Staff tap orders into a touch screen on a delivery robot's head. Design the shell that frames it. Its axes start in the seam with the rear shell, 2 mm above the middle of its height: x across, v up the slope, w outward. The w axis points forward and 43° above level.

- The rear shell ends at w = 0, 304 wide and 254 high (v = -129 to 125), with 76 mm corners. A tongue on each side, from x = 148.7 to 150.1 and 100 long about v = 0, reaches on to w = 2.5.
- A bracket offers M4 threads at x ±130, v = 13.5 and -54.5, its face at w = -4. Screws come from outside.
- Touch screen: glass 240 x 160 x 1.1 with 12 mm corners, on tape 5 wide and 0.6 thick. The module behind is 229 x 143 x 5.
- A ceiling camera looks straight up through a 38 mm window centred at x = 0, v = 109, w = 17. It needs a clear view 20 mm across.
- The shell comes off for service, and is wiped daily.
- 1,500 a year.

Double curves, a screen seat and deep fixings in one skin call for an ABS moulding, 3 mm thick and pulled straight outward along w.

The shell narrows from the seam to a flat face at w = 46. A recess 1 mm deep takes the glass with half a millimetre round it. Inside that, a 230 x 144 mm opening clears the module and leaves a ledge about 5 mm wide at the sides and 8 above and below for the tape.

The bracket lies 50 mm behind the face. Four wells reach down to it, just outside the glass, and metal sleeves in their floors keep the screws tight through repeated opening.

The camera window looks up, 47° away from the mould's pull. I extend its seat forward as an open slope, so the tool can leave without a slide. The 22 mm sight hole is drilled afterwards. Rebates at the sides take the rear shell's tongues and line up the seam.

CAD program (build123d, mm):

```python
"""Head front."""

import functools
import math
from build123d import *

wall = 3
draft = 1
well_d, well_wall = 10, 2  # sunk screw seats
limiter_d = 6.5
limiter_press = 0.05
seam_gap = 0.5
tongue_h, tongue_play = 2.5, 0.2  # the rear shell's tongues stand in rebates of this shell
head_at, head_tilt = (0, 153, 1169), 43
head_plane = Plane(head_at, x_dir=(-1, 0, 0), z_dir=(0, math.cos(math.radians(head_tilt)), math.sin(math.radians(head_tilt))))
face_rows = [  # the top's v and w, the bottom's v and w, half width, corner radius
    (129, -5, -129, -5, 152, 76), (116, 11, -128, 11, 151.5, 75), (101, 27, -126, 27, 150, 73), (88, 39, -123, 39, 147, 69), (77, 46, -118, 46, 142, 63)]
face_w, face_v = face_rows[-1][1], (face_rows[-1][0] + face_rows[-1][2]) / 2
touch_glass, touch_module = (240, 160, 12), (229, 143, 5)
face_screws = [(x, face_v + v) for x in (-130, 130) for v in (-34, 34)]
sky_y = 91
sky_z = 1260
sky_d = 38
sky_hole = 22
head_tongue = (148.7, 150.1, 100)  # inner and outer x, and length
yoke_w = -4
UP = (0, 0, 1)
STANDING = (Align.CENTER, Align.CENTER, Align.MIN)


def facing(at, way):
    """A plane through a point, with its x across the robot where it can be."""
    return Plane(at, x_dir=(0, 1, 0) if abs(Vector(way).X) > 0.9 else (1, 0, 0), z_dir=way)


def pocket(at, way, size, r, depth, taper=draft):
    """A rounded block that has its size at a point and grows along a way."""
    with BuildPart() as p:
        with BuildSketch(facing(at, way)):
            RectangleRounded(*size, r)
        extrude(amount=depth, taper=-taper)
    return p.part


def peg(at, way, d, length, taper=draft):
    """A round pin that has its diameter at a point and grows along a way."""
    with BuildPart(facing(at, way)) as p:
        if taper:
            Cone(d / 2, d / 2 + length * math.tan(math.radians(taper)), length, align=STANDING)
        else:
            Cylinder(d / 2, length, align=STANDING)
    return p.part


def at_level(edges, axis, level):
    """The edges that lie at one level along an axis."""
    return [e for e in edges if all(abs((e @ k).dot(axis.direction) - level) < 0.01 for k in (0, 0.5, 1))]


def well(seat, way, depth):
    """A sunk screw seat: the cup, and the room in it for head and limiter. seat is the cup's underside."""
    floor = Vector(seat) + Vector(way) * wall
    with BuildPart() as room:
        add(peg(floor, way, well_d, depth))
        add(peg(seat, way, limiter_d - limiter_press, wall, 0))
    return peg(seat, way, well_d + 2 * well_wall, depth), room.part


def tongues(inner, outer, length, play=0):
    """A tongue on each side of a seam at z = 0, with sloping ends; or with play the rebate that takes it."""
    inner, outer, length = inner - 10 * play, outer + play, length + 10 * play
    with BuildPart() as p:
        for z, a, b, run in ((-seam_gap / 2, inner, outer, 0), (tongue_h + 2 * play, inner + 0.05, outer - 0.3, 4)):
            with BuildSketch(Plane.XY.offset(z)), Locations(((a + b) / 2, 0)):
                Rectangle(b - a, length - 2 * run)
        loft(ruled=True)
        mirror(about=Plane.YZ)
    return p.part


def inward(curve, by):
    """A row of points moved square to their curve, to its left."""
    out = []
    for k, (a, b) in enumerate(curve):
        (a0, b0), (a1, b1) = curve[max(k - 1, 0)], curve[min(k + 1, len(curve) - 1)]
        step = math.hypot(a1 - a0, b1 - b0)
        out.append((a - by * (b1 - b0) / step, b + by * (a1 - a0) / step))
    return out


def head_body(rows, under):
    """A loft through rounded sections that stand across the yz plane, closed by the last one."""
    tops, lows = [r[:2] for r in rows], [r[2:4] for r in rows]
    end = Vector(0, *tops[-1]) - Vector(0, *lows[-1])
    normal = Vector(1, 0, 0).cross(end).normalized()
    way = math.copysign(1, normal.dot(Vector(0, *tops[-1]) - Vector(0, *tops[0])))
    tops, lows = inward(tops, way * under), inward(lows, -way * under)
    sunk = -normal * way * under
    tops[-1], lows[-1] = [(y + sunk.Y, z + sunk.Z) for y, z in (rows[-1][:2], rows[-1][2:4])]
    sections = []
    for k, (top, low, (*_, r)) in enumerate(zip(tops, lows, rows)):
        top, low, side = Vector(0, *top), Vector(0, *low), under * (1 - 0.7 * (k / (len(rows) - 1)) ** 2)
        if k == len(rows) - 1:
            top, low = top - end.normalized() * 0.4 * under, low + end.normalized() * 0.4 * under
        with BuildSketch(Plane((top + low) / 2, (1, 0, 0), Vector(1, 0, 0).cross(top - low))) as s:
            at_top, at_bottom, length = rows[k][4] - side, rows[k][-2] - side, (top - low).length / 2
            Polygon((at_top, length), (-at_top, length), (-at_bottom, -length), (at_bottom, -length), align=None)
            fillet(s.vertices(), r - side)
        sections.append(s.sketch)
    with BuildPart() as p:
        loft(sections)
    return p.part


@functools.cache
def face_body(under=0):
    return head_body(face_rows, under)


sky_at, sky_way = head_plane.to_local_coords(Vector(0, sky_y, sky_z)), head_plane.to_local_coords(Vector(head_at) + Vector(UP))


def sky_seat(high=8):
    """The ceiling window's seat. Its front edge leans along the mould's pull."""
    plane, lean = facing(sky_at, sky_way), high * (1 / math.tan(math.radians(head_tilt)) + 0.1)
    with BuildPart() as p:
        for z, grown, longer in ((0, 0.6, 0.2), (high, 1.2, lean)):
            with BuildSketch(plane.offset(z)):
                with Locations((0, -longer / 2)):
                    SlotCenterToCenter(longer, sky_d + grown, rotation=90)
        loft(ruled=True)
    return p.part


def face_wells():
    return [well((x, v, yoke_w), UP, face_w - yoke_w - 1.5) for x, v in face_screws]


@functools.cache
def head_front_moulding():  # in the head's axes
    with BuildPart() as p:
        add(face_body())
        split(bisect_by=Plane.XY.offset(seam_gap / 2))
        add(face_body(wall), mode=Mode.SUBTRACT)
        fillet(at_level(p.edges(), Axis.Z, face_w - wall), wall)
        add(tongues(*head_tongue, tongue_play), mode=Mode.SUBTRACT)
        add(pocket((0, face_v, face_w - 1), UP, (touch_glass[0] + 1, touch_glass[1] + 1), touch_glass[2] + 0.5, 2, 0), mode=Mode.SUBTRACT)
        add(pocket((0, face_v, face_w - 5), UP, (touch_module[0] + 1, touch_module[1] + 1), 1, 6, 0), mode=Mode.SUBTRACT)
        for cup, room in face_wells():
            add(cup)
            add(room, mode=Mode.SUBTRACT)
        add(sky_seat(), mode=Mode.SUBTRACT)
    return p.part


with BuildPart() as p:
    add(head_front_moulding())
    add(peg(sky_at, -sky_way, sky_hole, 6, 0), mode=Mode.SUBTRACT)

result = p.part
```
